It closes a battery case of six cells, sealed from each other with epoxy. Datum: centre of the seat, x toward the terminals, z up, in mm.

- Case: 151 x 97; rim 148 x 94 outside, 1.2 thick; partitions 1.4 thick between cells at pitches 49 and 46.5; all 4 high.
- Links, 9.5 x 8, tops at z 8: (24.5, ±7.5), (-24.5, ±39) and, turned 90 degrees, (-49, 0).
- Posts, 6.1 diameter, at (66, ±39), with O-rings 6 x 1.5 and resin above.
- Flush cover 128.5 x 88.5 x 1.5, centred on x -8.25, top at z 12. Pegs 10 x 1 x 0.6: x -63, -39, -15, 9, 33 at y ±40; x -63, -26.5, 10, 46.5 at y ±12.
- Rubber relief caps, bore 7.8, crown 0.9: x 0, ±42, y ±23.25; stops at z 9.8.
- Gas leaves at a long edge. Polarity shows: minus at y 39, plus at y -39.
- 500,000 yearly.

Epoxy bonds well to ABS, so I injection mould the lid in that, with every feature drawn up or down and no slides. Grooves underneath take the rim and partitions with 0.3 mm of resin a side, and widen to pools of 13 x 10.4 mm round the links. Lips keep the resin in while the lid lies upside down.

Each post passes a 6.4 mm hole with a cone below to find it. The gland is 8.5 mm wide, which leaves 1.2 mm for the 1.5 mm cord: 20% of squeeze. A 13.5 mm square well above holds the resin.

Six tubes serve for filling and venting. They are 8.5 mm outside, so the caps grip by 0.6 to 0.7 mm, and their mouths at z 8.5 leave 0.4 mm between crown and stop. Tracks 2 mm wide and 0.6 mm deep lead gas to a notch in the long edge. The cover's recess has 0.25 mm of play all round, and a socket for every peg. Raised plus and minus signs stand in sunk discs.

The model, in CadQuery:

```python
"""Lid. Here z = 0 is the underside of the case, and the seat is at z = 83."""

from math import radians, tan
import cadquery as cq

LENGTH, WIDTH, CORNER_R = 151, 97, 2.5
HEIGHT, SEAM_Z = 95, 83
DRAFT = 0.5
LID_DRAFT = 1
CELL_PITCH_X, CELL_PITCH_Y = 49, 46.5
PARTITION, CELL_R = 1.4, 1
CELL_L, CELL_W = CELL_PITCH_X - PARTITION, CELL_PITCH_Y - PARTITION
INSIDE_L, INSIDE_W = 3 * CELL_PITCH_X - PARTITION, 2 * CELL_PITCH_Y - PARTITION
TONGUE = 1.2
TONGUE_R = 1.2
END_STEP, END_STEP_W = 1.5, 41
STEP_Z, SLOPE_Z = 89, 90
SIDE_SLOPE = {SLOPE_Z: 0, 93: 0.9, HEIGHT: 2}  # how far each long side has drawn in at each height
BROW_R, RUN_OUT, RUN_OUT_X = 1.5, 4, 58
RUN_OUT_R = 1
EDGE_R = 0.5
RECESS_L, RECESS_W, RECESS_X, RECESS_R = 129, 89, -8.25, 1.75
NOTCH_W, NOTCH_DEPTH = 4.5, 0.7
POST_X, POST_Y = 66, 39
WELL, WELL_R = 13.5, 0.2
MARK_D, MARK_PITCH, MARK_DEPTH = 7, 29.5, 0.5
SIGN_L, SIGN_W, SIGN_R = 6, 1.2, 0.3
DECK, LIP = 2, 1.2
GLUE_GAP = 0.3
GROOVE_Z = 87.5
GROOVE_LEAD = 0.4
POOL_L, POOL_W, POOL_WALL = 13, 10.4, 1.5
CORE_OUT_L, CORE_OUT_W, CORE_OUT_X, CORE_OUT_PITCH = 12, 27, 65, 32.5
END_CORE_W, END_CORE_PITCH = 8, 53
SIDE_CORE_L, SIDE_CORE_SPAN, SIDE_CORE_X = 132, 93.5, -9
WELL_Z, POST_HOLE, POST_LEAD = 89, 6.4, 1.2
BOSS, BOSS_R, BOSS_SHIFT, BOSS_Z = 14, 4, 1.5, 84.5
GLAND_D, GLAND_DEPTH, GLAND_LEAD, GLAND_LEAD_ANGLE = 8.5, 2.4, 0.5, 25
VALVE_PITCH, VALVE_WELL_D, VALVE_WELL_Z, VALVE_WALL = 42, 14, 87, 1.5
TUBE_D, TUBE_BORE, TUBE_Z, TUBE_LEAD = 8.5, 5.5, 91.5, 0.5
TRACK_W, TRACK_DEPTH = 2, 0.6
COVER_T, COVER_PLAY = 1.5, 0.25
PEG_L = 10
PEG_W = 1
PEG_H = 0.6
EDGE_PEG_X, EDGE_PEG_PITCH, INNER_PEG_PITCH = -15, (24, 80), (36.5, 24)
RECESS_Z = HEIGHT - COVER_T
CEILING_Z = RECESS_Z - DECK
INNER_STRAP_Y = CELL_PITCH_Y - POST_Y


def run(height, angle):
    """How far a drafted face moves over a height."""
    return height * tan(radians(angle))


def grid(pitch_x, pitch_y, nx, ny, x=0):
    """Points of a grid centred on (x, 0)."""
    return [(x + (i - (nx - 1) / 2) * pitch_x, (j - (ny - 1) / 2) * pitch_y) for i in range(nx) for j in range(ny)]


def level(z):
    return cq.Workplane("XY", origin=(0, 0, z))


def rounded(length, width, radius, at=((0, 0),)):
    """Sketch of a rounded rectangle at each point."""
    return cq.Sketch().push(at).rect(length, width).reset().vertices().fillet(radius)


def block(length, width, radius, z, height, taper, at=((0, 0),)):
    """Drafted block on a rounded rectangle at each point."""
    return level(z).placeSketch(rounded(length, width, radius, at)).extrude(height, taper=taper)


CELLS = grid(CELL_PITCH_X, CELL_PITCH_Y, 3, 2)
VALVES = grid(VALVE_PITCH, CELL_PITCH_Y, 3, 2)
PEGS = [
    *grid(*EDGE_PEG_PITCH, 5, 2, x=EDGE_PEG_X),
    *grid(*INNER_PEG_PITCH, 4, 2, x=RECESS_X),
]
POSTS = [(POST_X, side * POST_Y) for side in (1, -1)]  # minus, plus
MARKS = [(POST_X, side * MARK_PITCH / 2) for side in (1, -1)]
LINKS = [(x * CELL_PITCH_X / 2, row * y) for row in (1, -1) for x, y in ((1, INNER_STRAP_Y), (-1, POST_Y))]
CROSSOVER = (-CELL_PITCH_X, 0)


def make_pools(grow, radius, height, taper):
    """A pool round each link, the crossover's turned by 90 degrees."""
    length, width = POOL_L + 2 * grow, POOL_W + 2 * grow
    links = block(length, width, radius, SEAM_Z, height, taper, LINKS)
    return links.union(block(width, length, radius, SEAM_Z, height, taper, [CROSSOVER]))


def make_troughs(height, taper, grow=0):
    """Drafted troughs over rim and partitions, with the pools."""
    gap = GLUE_GAP + grow
    rim = block(INSIDE_L + 2 * (TONGUE + gap), INSIDE_W + 2 * (TONGUE + gap), TONGUE_R + gap, SEAM_Z, height, taper)
    cells = block(CELL_L - 2 * gap, CELL_W - 2 * gap, CELL_R + LIP - grow, SEAM_Z, height, -taper, CELLS)
    return rim.cut(cells).union(make_pools(grow, CELL_R + grow, height, taper))


def make_grooves():
    """The lid's grooves over rim and partitions, widened to a pool round each link."""
    grooves = make_troughs(CEILING_Z - SEAM_Z, DRAFT)
    # Shallower at the terminal end, and narrower where they core out the shoulders
    height = HEIGHT - GROOVE_Z
    fill = (
        level(GROOVE_Z)
        .rect(2 * LENGTH, 2 * WIDTH)
        .extrude(height)
        .cut(block(INSIDE_L, INSIDE_W - 2 * LIP, CELL_R, GROOVE_Z, height, DRAFT, [(-DECK, 0)]))
        .cut(block(SIDE_CORE_L, SIDE_CORE_SPAN, CORNER_R, GROOVE_Z, height, DRAFT, [(SIDE_CORE_X, 0)]))
        .cut(block(END_CORE_W, END_CORE_W, CELL_R, GROOVE_Z, height, DRAFT, grid(0, END_CORE_PITCH, 1, 2, x=INSIDE_L / 2)))
    )
    # Chamfered mouth, its flanks running on into the open groove
    lead = make_troughs(1.5 * GROOVE_LEAD, 45 + DRAFT / 2, GROOVE_LEAD)
    return grooves.cut(fill).union(lead)


def make_valve_well():
    """The hollow of a valve well, round and through its filling and vent tube."""
    foot, tube_h = VALVE_WELL_Z - VALVE_WALL, TUBE_Z - VALVE_WELL_Z
    mouth_r, neck_r = TUBE_BORE / 2 - run(TUBE_Z - foot, LID_DRAFT), TUBE_D / 2 - run(tube_h, DRAFT)
    return (
        cq.Workplane("XZ")
        .polyline([
            (0, foot), (TUBE_BORE / 2, foot), (mouth_r, TUBE_Z), (neck_r - TUBE_LEAD, TUBE_Z), (neck_r, TUBE_Z - TUBE_LEAD),
            (TUBE_D / 2, VALVE_WELL_Z), (VALVE_WELL_D / 2, VALVE_WELL_Z),
            (VALVE_WELL_D / 2 + run(HEIGHT - VALVE_WELL_Z, LID_DRAFT), HEIGHT), (0, HEIGHT),
        ])
        .close()
        .revolve(360, (0, 0, 0), (0, 1, 0))
    )


def make_skirt(top):
    return block(LENGTH, WIDTH, CORNER_R, SEAM_Z, top - SEAM_Z, LID_DRAFT)


def make_shoulders():
    """Both long sides of the lid slope in, and are rounded into the top, as is the blind end."""
    outlines = []
    for z, inset in SIDE_SLOPE.items():
        lean = run(z - SEAM_Z, LID_DRAFT)
        plan = rounded(LENGTH - 2 * lean, WIDTH - 2 * (lean + inset), CORNER_R - lean)
        outline = plan.reset().faces().val().outerWire()
        outlines.append(outline.moved(cq.Location(cq.Vector(0, 0, z))))
    blind_side = (
        cq.Workplane("XY")
        .box(2 * LENGTH, 2 * WIDTH, 2 * HEIGHT, centered=(False, True, False))
        .translate((POST_X - 2 * LENGTH, 0, 0))
    )
    return (
        cq.Workplane(obj=cq.Solid.makeLoft(outlines))
        .faces(">Z")
        .edges()
        .fillet(BROW_R)
        .union(make_skirt(SLOPE_Z))
        .intersect(blind_side)
    )


def make_terminal_end():
    """It keeps the lid's full width round the wells, steps in between them, and runs out into the shoulders."""
    lean = run(STEP_Z - SEAM_Z, LID_DRAFT)
    x, y = LENGTH / 2 - lean, WIDTH / 2 - lean
    half = [(x - END_STEP, END_STEP_W / 2 - END_STEP), (x, END_STEP_W / 2), (x, y), (RUN_OUT_X, y), (RUN_OUT_X - RUN_OUT, y - RUN_OUT)]
    points = [*half, *[(u, -v) for u, v in reversed(half)]]
    outline = cq.Wire.makePolygon([cq.Vector(u, v, 0) for u, v in points], close=True)
    plan = (
        cq.Sketch()
        .face(outline)
        .vertices("not (>X and (>Y or <Y))")
        .fillet(RUN_OUT_R)
        .reset()
        .vertices(">X and (>Y or <Y)")
        .fillet(CORNER_R - lean)
    )
    return (
        level(STEP_Z)
        .placeSketch(plan)
        .extrude(HEIGHT - STEP_Z, taper=LID_DRAFT)
        .faces(">Z")
        .edges()
        .fillet(EDGE_R)
    )


valve_well = make_valve_well()
pocket_l, pocket_w = CELL_L - 2 * (GLUE_GAP + LIP), CELL_W - 2 * (GLUE_GAP + LIP)
lid = make_skirt(STEP_Z).union(make_terminal_end()).union(make_shoulders())

# Head room of the cells, inside the lips of grooves and pools
head_room = block(pocket_l, pocket_w, CELL_R, SEAM_Z, CEILING_Z - SEAM_Z, LID_DRAFT, CELLS).cut(
    make_pools(POOL_WALL, CELL_R + LIP, CEILING_Z - SEAM_Z, -LID_DRAFT)
)
lid = lid.cut(head_room)
lid = lid.cut(
    block(CORE_OUT_L, CORE_OUT_W, CELL_R, CEILING_Z, COVER_T, LID_DRAFT, grid(0, CORE_OUT_PITCH, 1, 2, x=CORE_OUT_X))
)

# Bosses under the valve wells, the terminal wells and their glands
lid = lid.union(
    level(CEILING_Z)
    .pushPoints(VALVES)
    .circle(VALVE_WELL_D / 2 + VALVE_WALL)
    .extrude(VALVE_WELL_Z - VALVE_WALL - CEILING_Z, taper=LID_DRAFT)
)
lid = lid.union(
    block(WELL + 2 * POOL_WALL, WELL + 2 * POOL_WALL, POOL_WALL, WELL_Z - DECK, CEILING_Z - WELL_Z + DECK, -LID_DRAFT, POSTS)
)
lid = lid.union(
    block(BOSS, BOSS, BOSS_R, BOSS_Z, WELL_Z - DECK - BOSS_Z, -LID_DRAFT,
          grid(0, 2 * (POST_Y + BOSS_SHIFT), 1, 2, x=POST_X + BOSS_SHIFT))
)
lid = lid.cut(make_grooves())

# Recess for the cover plate, with the vent notch
lid = lid.cut(block(RECESS_L, RECESS_W, RECESS_R, HEIGHT, -COVER_T, LID_DRAFT, [(RECESS_X, 0)]))
lid = lid.cut(
    level(HEIGHT)
    .polyline([
        (-NOTCH_W / 2 - NOTCH_DEPTH, RECESS_W / 2 - NOTCH_DEPTH),
        (NOTCH_W / 2 + NOTCH_DEPTH, RECESS_W / 2 - NOTCH_DEPTH),
        (NOTCH_W / 2 - NOTCH_DEPTH, RECESS_W / 2 + NOTCH_DEPTH),
        (-NOTCH_W / 2 + NOTCH_DEPTH, RECESS_W / 2 + NOTCH_DEPTH),
    ])
    .close()
    .extrude(-COVER_T - TRACK_DEPTH)
)

# Gas tracks from the valve wells to the notch, and sockets for the cover's pegs
track_l = (RECESS_W + CELL_PITCH_Y) / 2
lid = lid.cut(
    level(RECESS_Z)
    .pushPoints(grid(0, CELL_PITCH_Y, 1, 2))
    .rect(2 * VALVE_PITCH, TRACK_W)
    .extrude(-TRACK_DEPTH)
)
lid = lid.cut(
    level(RECESS_Z)
    .moveTo(0, (RECESS_W - track_l) / 2)
    .rect(TRACK_W, track_l)
    .extrude(-TRACK_DEPTH)
)
lid = lid.cut(
    level(RECESS_Z)
    .pushPoints(PEGS)
    .slot2D(PEG_L + 2 * COVER_PLAY, PEG_W + 2 * COVER_PLAY)
    .extrude(-PEG_H, taper=LID_DRAFT)
)
for x, y in VALVES:
    lid = lid.cut(valve_well.translate((x, y, 0)))

# Terminal wells, with a gland for an O-ring 6 x 1.5 round each post, and a cone below that finds the post
lid = lid.cut(block(WELL, WELL, WELL_R, WELL_Z, HEIGHT - WELL_Z, -LID_DRAFT, POSTS))
lid = lid.cut(level(WELL_Z).pushPoints(POSTS).circle(POST_HOLE / 2).extrude(BOSS_Z - WELL_Z))
lid = lid.cut(level(WELL_Z).pushPoints(POSTS).circle(GLAND_D / 2).extrude(-GLAND_DEPTH))
lid = lid.cut(
    level(WELL_Z - GLAND_LEAD).pushPoints(POSTS).circle(GLAND_D / 2).extrude(GLAND_LEAD, taper=-GLAND_LEAD_ANGLE)
)
lid = lid.cut(
    level(BOSS_Z).pushPoints(POSTS).circle(POST_HOLE / 2 + POST_LEAD).extrude(POST_LEAD, taper=45)
)

# Polarity signs, standing in sunk discs
lid = lid.cut(level(HEIGHT).pushPoints(MARKS).circle(MARK_D / 2).extrude(-MARK_DEPTH))
signs = (
    level(HEIGHT)
    .pushPoints(MARKS)
    .slot2D(SIGN_L, SIGN_W, 90)
    .extrude(-MARK_DEPTH)
    .union(level(HEIGHT).pushPoints(MARKS[1:]).slot2D(SIGN_L, SIGN_W).extrude(-MARK_DEPTH))
    .faces(">Z")
    .edges()
    .fillet(SIGN_R)
)

result = lid.union(signs)
```
